Inside a quadcopter's belly, this piece roofs the battery's bay and carries the main circuit board above it. Heights count from the tops of four 4.2 mm posts at x ±24.5 mm, y -27 and 38 mm from the craft's centre. The battery, 34 mm wide, fills -3 to +15 mm in height and y -35.3 to 49.8 mm, and slides in from the +y end. The board's four mounts need support at 22.9 mm, at x ±15 and y ±26 mm, for 2 mm tapping screws that go 5.1 mm in. The battery door turns on 2.8 mm pegs along x, at y 50.9 and height -4.6 mm, which end at x ±23.8 mm. They lie loose in the shell until this piece traps them. So does a slide switch, 4.4 x 11.6 mm, whose top is at 0 at x 24.5, y 14 mm. Its terminals stand 2 mm higher, at y 14.5 and 17.5 mm. The shut door has its inner face at y 52.5 mm and rests on this piece's end; its latch has a barb at x 3.5 to 8.5 mm, which reaches in to y 50.3 mm and up to 16.5 mm. At height 0 the shell's tail wall has its inner face at y 52.4 mm, and its inner corners have a radius of 7.9 mm round x ±24.4, y 44.5 mm. Production is 50,000 a year.

One ABS moulding does four jobs: tunnel, board mount, hinge keeper and switch clamp. That saves separate brackets and their screws.

The tunnel is 35 mm wide inside at its roof, so the pack has 0.5 mm on each side and 0.6 mm above. Its mouth flares by 1.2 mm a side over 9 mm, which guides the pack in by feel. The roof is cut back at the tail to make room for the door's latch, and has three more openings along its length.

Four ears with skirts under them drop over the posts and centre the tray before it is screwed. Small feet at the tail end 0.2 mm from the door's pegs, above and in front, so the door turns but can't leave. A fifth ear lies over the switch. The ears' corners are rounded by 2 mm, which leaves a gap of 0.2 mm between the two rear ears and the shell's inner corners. Rounded by only 1 mm, they would overlap the shell by 0.04 mm.

The board's posts stand 6 mm over the roof. Their blind holes stop above the tunnel, which keeps the board's screws off the battery.

The model, in build123d:

```python
"""Battery tray. Roofs the battery, carries the main board, and traps the door's pegs and the switch."""

import math
from build123d import *

WALL = 1.3
RIB_DRAFT = 0.7
BELLY_Z = 92
BELLY_REAR = 53.6
FLOOR_Z = BELLY_Z + WALL
PILOT_D = 1.6
CLEAR_D = 2.2
BOSS_D = 4.2
CUP_D, CUP_DEPTH, CUP_PLAY = 6.4, 1.2, 0.2  # a cup under a screwed piece locates it on its boss
LEAD_IN = 0.3
BAY_HALF, BAY_TOP, TRAY_Z, TRAY_FRONT = 17.5, 115, 99.4, -34
MOUTH_FLARE = 1.2
MOUTH_LENGTH = 9
STRIP_X = 24.5  # the tray's screws lie in a row on each side of the bay, and the switch in one of the rows
TRAY_SCREWS_Y = (-27, 38)
SWITCH_Y = 14
DOOR_HALF = 19.3
DOOR_PEG = 2.8
HINGE_Y, HINGE_Z = BELLY_REAR - WALL - DOOR_PEG / 2 - 0.05, FLOOR_Z + DOOR_PEG / 2 + 0.1
DOOR_BACK = DOOR_PEG / 2 + 0.2
TRAY_END = HINGE_Y + DOOR_BACK - 0.28  # the door shuts on it
BOARD_Z = 123.5
BOARD_HOLES = (15, 26)
GROMMET = (6.4, 4, 1.2)


def slope(degrees):
    return math.tan(math.radians(degrees))


def pin(d, tip, root, draft=RIB_DRAFT, mode=Mode.ADD):
    """A drafted boss or cored hole along z at the current locations: d across at the height tip, wider toward root."""
    radii = (d / 2, d / 2 + abs(root - tip) * slope(draft))
    with Locations((0, 0, (tip + root) / 2)):
        if draft:
            Cone(*(radii if root > tip else radii[::-1]), abs(root - tip), mode=mode)
        else:
            Cylinder(d / 2, abs(root - tip), mode=mode)


def slab(x0, x1, y0, y1, tip, root, draft=RIB_DRAFT, corner=0.0):
    """A drafted rib, wall or pocket: the rectangle holds at the height tip, and grows toward root."""
    with BuildPart() as block:
        for z, grow in ((tip, 0), (root, abs(root - tip) * slope(draft))):
            with BuildSketch(Plane.XY.offset(z)), Locations(((x0 + x1) / 2, (y0 + y1) / 2)):
                sizes = abs(x1 - x0) + 2 * grow, abs(y1 - y0) + 2 * grow
                RectangleRounded(*sizes, corner + grow) if corner else Rectangle(*sizes)
        loft(ruled=True)
    return block.part


def cup():
    """A skirt under z = 0 that centres its piece on the top of a boss."""
    with BuildPart() as skirt:
        pin(CUP_D, -CUP_DEPTH, 0.3)
        pin(BOSS_D + CUP_PLAY, 0, -CUP_DEPTH, mode=Mode.SUBTRACT)
        pin(BOSS_D + CUP_PLAY, LEAD_IN - CUP_DEPTH, -CUP_DEPTH, 40, Mode.SUBTRACT)
    return skirt.part


def strip(*ys):
    return Locations([(s * STRIP_X, y) for y in ys for s in (1, -1)])


def tray_tunnel(wall, tip):
    return slab(-BAY_HALF - wall, BAY_HALF + wall, TRAY_FRONT, TRAY_END, tip, 0)


def tray_mouth(wall, tip):
    """The flared mouth of the tunnel: its room, or with a wall its outside."""
    half, beyond, rate = BAY_HALF + wall, 0 if wall == WALL else 1, MOUTH_FLARE / MOUTH_LENGTH
    start, rear, wide = TRAY_END - MOUTH_LENGTH - 1, TRAY_END + beyond, half + MOUTH_FLARE + beyond * rate
    with BuildPart() as mouth:
        with BuildSketch(Plane.XY.offset(tip)):
            Polygon((rate - half, start), (half - rate, start), (wide, rear), (-wide, rear), align=None)
        extrude(amount=tip + beyond, dir=(0, 0, -1), taper=-RIB_DRAFT)
    return mouth.part


def board_posts():
    return GridLocations(2 * BOARD_HOLES[0], 2 * BOARD_HOLES[1], 2, 2)


roof, post = BAY_TOP - TRAY_Z, BOARD_Z - GROMMET[2] - TRAY_Z
ears = [(s, y - 3.5, y + 3.5) for s in (1, -1) for y in TRAY_SCREWS_Y[:1]] + [(s, TRAY_SCREWS_Y[1] - 3.5, HINGE_Y + 1.1) for s in (1, -1)] + [(1, SWITCH_Y - 6, SWITCH_Y - 1.5)]
free = DOOR_PEG / 2 + 0.2
keepers = [(HINGE_Y - 2, HINGE_Y + 0.9, HINGE_Z + free), (HINGE_Y - free - 1.5, HINGE_Y - free, FLOOR_Z + 0.1)]
skirt = cup()
with BuildPart() as tray:
    add(tray_tunnel(WALL, roof + WALL))
    add(tray_mouth(WALL, roof + WALL))
    add([slab(s * (BAY_HALF - 1), s * (STRIP_X + 3.5), y0, y1, WALL, 0, corner=2) for s, y0, y1 in ears])  # rounded to clear the shell's inner corners
    with strip(*TRAY_SCREWS_Y):
        add(skirt)
    add([slab(s * (DOOR_HALF + 1.4), s * (DOOR_HALF + 4), y0, y1, z - TRAY_Z, 0.5) for s in (1, -1) for y0, y1, z in keepers])
    add([slab(-BAY_HALF, BAY_HALF, -60, 60, roof, -1), tray_mouth(0, roof)], mode=Mode.SUBTRACT)
    add(slab(-BAY_HALF + 1, BAY_HALF - 1, HINGE_Y - 2.5, 60, roof - 1, roof + 3, corner=1), mode=Mode.SUBTRACT)  # room for the latch
    with Locations((0, -12), (0, 12), (0, 36)):
        add(slab(-9, 9, -8, 8, roof - 1, roof + 3, corner=3), mode=Mode.SUBTRACT)
    with board_posts():
        pin(BOSS_D + 0.4, post, roof + 1)
        pin(PILOT_D - 0.1, roof + 1.2, post + 1, mode=Mode.SUBTRACT)
    with strip(*TRAY_SCREWS_Y):
        pin(CLEAR_D, -1, 3, 0, Mode.SUBTRACT)

result = tray.part
```
